- Five cables, one of 6 mm and four of 4 mm, must cross an open slot between two plates of a robot. This part guides and hides them.
- Datum: top face of the lower plate.
- Lower plate: 3 mm thick, with a 28.6 mm hole.
- Upper plate: from 32 to 35 mm above the datum, with a 28.6 mm hole on the same axis. Its top may be wet with disinfectant, which must not run down the cables' way.
- A lidar looks through the slot from 330 mm away; the part may hide at most 6 degrees of its view.
- No load; the plates are bolted together elsewhere.
- 300 a year.

Six degrees at 330 mm is about 35 mm, so I take 32 mm rod and leave the middle at bar size. The bore is 23 mm, which holds the five cables in a ring with room to thread them.

Both ends are turned down to 28 mm spigots. The lower one enters its plate by 3 mm; the upper one passes its plate and stands 8 mm above it, as a rim against drips. The 2 mm shoulders rest on the plates 32 mm apart, so bolting the plates together traps the sleeve and it needs no screws.

The rim guards only the bore. The upper spigot has 0.3 mm of play all round in its hole, and past a dry shoulder disinfectant would seep down the sleeve's outside and through the lower hole to the cables. So before the upper plate goes on, the upper shoulder gets an unbroken ring of soft, non-setting butyl mastic, which the plate then squeezes into the gap. Silicone would not do, as it hardly bonds to acetal.

Acetal turns cleanly and does not chafe cable sheaths. The spigots' outer edges are chamfered by 0.5 mm to find the holes. At this number turning needs no tool of its own.

The model in OpenSCAD:

```openscad
// Riser sleeve.

$fn = 96;

SLOT_Z0 = 298;  // lidar slot
SLOT_Z1 = 330;
SLOT_H = SLOT_Z1 - SLOT_Z0;
SPACER_D = 32;
SLEEVE_BORE = 23;
SLEEVE_SPIGOT = 28;
SLEEVE_UP = 11;

bore = SLEEVE_BORE / 2;
spigot = SLEEVE_SPIGOT / 2;
out = SPACER_D / 2;
top = SLOT_H + SLEEVE_UP;  // the upper spigot stands above the upper plate, and its rim keeps drips out of the bore; its shoulder is bedded in butyl mastic

module sleeve() {
    rotate_extrude()
        polygon([
            [bore, -3],
            [spigot - 0.5, -3],
            [spigot, -2.5],
            [spigot, 0],
            [out, 0],
            [out, SLOT_H],
            [spigot, SLOT_H],
            [spigot, top - 0.5],
            [spigot - 0.5, top],
            [bore, top]
        ]);
}

sleeve();
```
